Inside a robot's elbow, a servo motor is mounted on a housing wall and drives a gear on the other side. This part joins motor and wall. The datum is the motor's axis; "inward" means toward the gear's axis, 60 mm away.

- Motor: 80 mm square face, 70 mm pilot 3 mm high, four holes for M5 on a 90 mm circle with screws entering from the motor's side. Flange 8 mm thick.
- Wall: 36 H7 bore on the motor's axis. Four M6 threads, 2 and 28 mm inward, 51 mm to either side.
- The motor's face may stand 9 to 11 mm from the wall.
- A 25 mm hub turns on the shaft where it passes through.
- Room: the housing's inner wall has a radius of 108 mm about the gear's axis. Keep 20 mm round that axis free for cables.
- Peak torque 11.4 N m; the motor weighs 3.8 kg.
- 800 a year.

The gear mesh depends on how well the motor is centred on the wall's bore. So one plate carries both fits: a 70 H7 recess for the motor's pilot on one side and a 36 mm spigot, 3 mm high, on the other.

The plate is 10 mm thick, in the middle of the allowed gap. Through threads give M5 × 16 motor screws 8 mm of hold. A 28 mm bore clears the turning hub.

The outline is 77 × 122 mm. Its inner edge stops 22 mm from the gear's axis, clear of the cables. The two outer corners are cut off, because square ones would run into the housing's round wall. Four 6.6 mm holes match the wall's threads and lie outside the motor's square, so a key reaches them with the motor in place.

6061-T6 is ample for 11.4 N m and adds little weight at the elbow. The plate is milled in two set-ups and anodised.

CAD program (build123d, mm):

```python
"""J3 motor plate."""

import math
from typing import NamedTuple
from build123d import *

PITCH = {3: 0.5, 4: 0.7, 5: 0.8, 6: 1, 8: 1.25, 10: 1.5, 12: 1.75, 16: 2}
CLEAR = {3: 3.4, 4: 4.5, 5: 5.5, 6: 6.6, 8: 9, 10: 11, 12: 13.5, 16: 18}
SINK = {5: 10, 6: 11, 8: 15, 10: 19, 16: 32}  # counterbores and spot faces
STOCK = 3
LEAD = 0.5  # lead-in chamfer of seats
CLOSE = 0.02
DRILL_POINT, JIG_POINT = 140, 118


def on_x(x, y=0, z=0, way=1):
    return Plane((x, y, z), x_dir=(0, 1, 0), z_dir=(way, 0, 0))


def on_z(z, x=0, y=0, way=1):
    return Plane((x, y, z), x_dir=(1, 0, 0), z_dir=(0, 0, way))


def polar(r, angle, x=0, y=0):
    return x + r * math.cos(math.radians(angle)), y + r * math.sin(math.radians(angle))


def circle_of(n, d, start=0):
    return tuple(polar(d / 2, start + 360 * k / n) for k in range(n))


def corners(w, h, x=0, y=0):
    return tuple((x + i * w / 2, y + j * h / 2) for i, j in ((1, 1), (-1, 1), (-1, -1), (1, -1)))


CENTRE = ((0, 0),)


def spun(profile, at=Plane.XY):
    """A body of revolution from corners (r, z), or (r, z, radius) where they are rounded."""
    with BuildSketch(Plane.XZ) as half:
        with BuildLine():
            Polyline(*[p[:2] for p in profile], close=True)
        make_face()
        for r, z, *radius in profile:
            if radius:
                fillet(half.vertices().sort_by_distance((r, z, 0))[0], radius[0])
    return at.location * Solid.revolve(half.sketch.face(), 360, Axis.Z)


def rod(d, low, high, at=Plane.XY):
    return Solid.make_cylinder(d / 2, high - low, at.offset(low))


def pad(w, h, r, low, high, at=Plane.XY, draft=0, crown=0):
    """A rectangle with corners of radius r, raised from low to high with draft; crown rounds its top edge."""
    with BuildPart() as raised:
        with BuildSketch(Plane.XY.offset(low)):
            SlotOverall(w, h) if 2 * r == h else RectangleRounded(w, h, r) if r else Rectangle(w, h)
        extrude(amount=high - low, taper=draft)
        if crown:
            fillet(raised.edges().group_by(Axis.Z)[-1], crown)
    return at.location * raised.part.solid()


class Round(NamedTuple):
    """A bore or round face from low to high. A fit is finished to H7 and has a lead-in at z = 0."""
    at: Plane
    d: float
    low: float = 0
    high: float = STOCK + 2
    fit: bool = False
    spigot: float = 0  # left standing in the middle, up to high

    def solids(self):
        r, s = self.d / 2, self.spigot / 2
        if s:
            return [spun([(s, self.low), (r, self.low), (r, self.high), (s - LEAD, self.high), (s, self.high - LEAD)], self.at)]
        if not self.fit:
            return [rod(self.d, self.low, self.high, self.at)]
        return [spun([(0, self.low), *[(r, z) for z in sorted({self.low, -LEAD})], (r + LEAD, 0), (0, 0)], self.at)]


class Flat(NamedTuple):
    """A face, pocket or window, w by h with corners of radius r, from low to high."""
    at: Plane
    w: float
    h: float
    r: float = 11
    low: float = 0
    high: float = STOCK + 2

    def solids(self):
        return [pad(self.w, self.h, self.r, self.low, self.high, self.at)]


class Holes(NamedTuple):
    """Holes of one kind: drill, tap or ream down to depth, or sink, a counterbore that rises by depth."""
    at: Plane
    points: tuple
    d: float
    depth: float
    kind: str = "drill"
    fine: float = 0  # pitch, if not coarse
    beyond: float = 0  # drilled on by so much
    point: int = DRILL_POINT

    @property
    def pitch(self):
        return self.fine or PITCH[self.d]

    @property
    def drill(self):
        return round(self.d - self.pitch, 1) if self.kind == "tap" else self.d - 0.2 * (self.kind == "ream")

    @property
    def drilled(self):
        return self.depth + self.beyond + (1.5 * self.pitch + 0.3 if self.kind == "tap" else 1 if self.kind == "ream" else 0)

    @property
    def tip(self):
        return self.drilled + self.drill / 2 / math.tan(math.radians(self.point / 2))

    def solids(self):
        r, core = self.d / 2, self.drill / 2
        if self.kind == "ream" and self.point == JIG_POINT:  # in a jig the reamer runs to the hole's end
            return [self.at.location * Pos(x, y) * spun([(0, 0.01), (r, 0.01), (r, -self.drilled), (core, -self.drilled), (0, -self.tip)]) for x, y in self.points]
        step = [(r, -self.depth), (core, -self.depth)] if core < r else []
        one = rod(self.d, 0, self.depth) if self.kind == "sink" else spun([(0, 0.01), (r, 0.01), *step, (core, -self.drilled), (0, -self.tip)])
        return [self.at.location * Pos(x, y) * one for x, y in self.points]

    def places(self, link, lift=0):
        return [link * self.at.location * Pos(x, y, lift) for x, y in self.points]


class Screws(NamedTuple):
    """A set of screws. The plane lies at the mouth of their threads; the heads bear at grip above it."""
    at: Plane
    points: tuple
    m: int
    length: int
    grip: float
    head: str = "ISO4762"

    @property
    def depth(self):
        return self.length - self.grip + 1.5 * PITCH[self.m] + 0.2

    def on(self, plane):
        return self._replace(at=Plane(plane.location * self.at.location))

    def within(self, plane):
        return self._replace(at=Plane(plane.location.inverse() * self.at.location))

    def tapped(self, through=0):
        return Holes(self.at, self.points, self.m, through + 2 * PITCH[self.m] + 0.1 if through else self.depth, "tap")

    def clear(self, from_below=False, more=0.5):
        if from_below:
            return Holes(Plane(self.at.origin, self.at.x_dir, -self.at.z_dir), tuple((x, -y) for x, y in self.points), CLEAR[self.m], self.grip + more)
        return Holes(self.at.offset(self.grip), self.points, CLEAR[self.m], self.grip + more)

    def sunk(self, height, sizes=SINK):
        return Holes(self.at.offset(self.grip), self.points, sizes[self.m], height, "sink")

    def places(self, link):
        return [link * self.at.location * Pos(x, y, self.grip) for x, y in self.points]

    def solids(self):
        """Plain threads, as a bought part is drawn."""
        return [rod(self.m, -self.depth, 0.01, Plane(self.at.location * Pos(x, y))) for x, y in self.points]

    def threads(self):
        spot = lambda x, y, z: [round(v, 3) for v in self.at.from_local_coords((x, y, z))]
        return [{"male": False, "d": self.m, "pitch": PITCH[self.m], "from": spot(x, y, 0), "to": spot(x, y, -self.depth)} for x, y in self.points]


class Key(NamedTuple):
    """A DIN 6885 key on the +x side of a shaft, and the washer and screw that hold the hub on the shaft's end."""
    shaft: int
    w: int
    h: int
    length: int
    seat: float  # depth in the shaft
    screw: int
    washer: tuple  # ISO 7093: diameter, thickness

    @property
    def roof(self):
        return self.shaft / 2 - self.seat + self.h + 0.3

    def floor(self, z):
        return Plane((self.shaft / 2 - self.seat, 0, z), x_dir=(0, 0, 1), z_dir=(1, 0, 0))

    def slot(self, z):
        return Flat(self.floor(z), self.length, self.w, self.w / 2, 0, self.h)

    def way(self, length):
        return pad(self.roof, self.w, 0, -1, length + 1, on_z(0, self.roof / 2))


def cut(*features):
    """Takes features out of the piece being built."""
    for feature in features:
        add(feature.solids(), mode=Mode.SUBTRACT, clean=False)


class Motor(NamedTuple):
    name: str
    square: int
    flange: int
    pilot: tuple  # diameter, height
    circle: int
    screw: tuple  # thread, length
    body: int
    ends: tuple  # where stator, brake and encoder end
    rounds: tuple  # diameters of brake and encoder
    shoulder: int
    reach: float
    key: Key
    grams: tuple  # stator, rotor, brake, encoder

    @property
    def screws(self):
        return Screws(on_z(0, way=-1), circle_of(4, self.circle, 45), *self.screw, self.flange)

    @property
    def key_z(self):
        return self.reach - self.key.length / 2 - 2

    @property
    def end_screw(self):
        return end_screw(self.key, on_z(self.reach))

    @property
    def power_socket(self):
        return on_x(self.body / 2 + self.square / 20, 0, 16 - self.ends[0])

    @property
    def encoder_socket(self):
        return on_x(self.body / 2 + self.square / 20, 0, -(self.ends[1] + self.ends[2]) / 2)


def end_screw(key, at):
    """The screw in a shaft's end. The hub stands proud of the shaft, so the washer clamps it."""
    return Screws(at, CENTRE, key.screw, {5: 10, 6: 14, 10: 20}[key.screw], HUB_PROUD + key.washer[1], "ISO7380" if key.screw == 5 else "ISO4762")


HUB_PROUD = 0.5
ELBOW_KEY = Key(14, 5, 5, 25, 3, 6, (18, 1.6))
ELBOW_MOTOR = Motor("AC servo motor 200 V 1.2 kW, 3.8 N m, 5000 rpm, shaft oil seal, 24 V brake, 17-bit absolute encoder",
                    80, 8, (70, 3), 90, (5, 16), 78, (100, 130, 152), (72, 60), 7, 41.5, ELBOW_KEY, (2300, 750, 600, 150))
J3_PLATE_T, J3_PLATE_SPIGOT, J3_PLATE_BORE = 10, 36, 28
J3_PLATE = [(38, -61), (38, 61), (-12, 61), (-39, 40), (-39, -40), (-12, -61)]
J3_PLATE_SCREWS = Screws(on_z(J3_PLATE_T, way=-1), corners(26, 102, 15), 6, 20, J3_PLATE_T)
J3_PLATE_TOP = J3_PLATE_T + 3
J3_PLATE_CUTS = {
    "Spigot": Round(on_z(J3_PLATE_T), 150, high=J3_PLATE_TOP - J3_PLATE_T, spigot=J3_PLATE_SPIGOT - CLOSE),
    "Shaft way": Round(on_z(J3_PLATE_TOP), J3_PLATE_BORE, -J3_PLATE_TOP - 0.5),
    "Screw holes": J3_PLATE_SCREWS.clear(from_below=True),
    "Motor pilot": Round(on_z(0, way=-1), ELBOW_MOTOR.pilot[0], -ELBOW_MOTOR.pilot[1] - 0.5, fit=True),
    "Motor screws": Holes(on_z(J3_PLATE_T), ELBOW_MOTOR.screws.points, ELBOW_MOTOR.screws.m, J3_PLATE_T + 1.7, "tap"),
}


def j3_plate_blank():
    with BuildPart() as plate:
        with BuildSketch():
            Polygon(*J3_PLATE, align=None)
            fillet(vertices(), 4)
        extrude(amount=J3_PLATE_TOP)
    return plate.part


with BuildPart() as plate:
    add(j3_plate_blank())
    cut(*J3_PLATE_CUTS.values())

result = plate.part
```
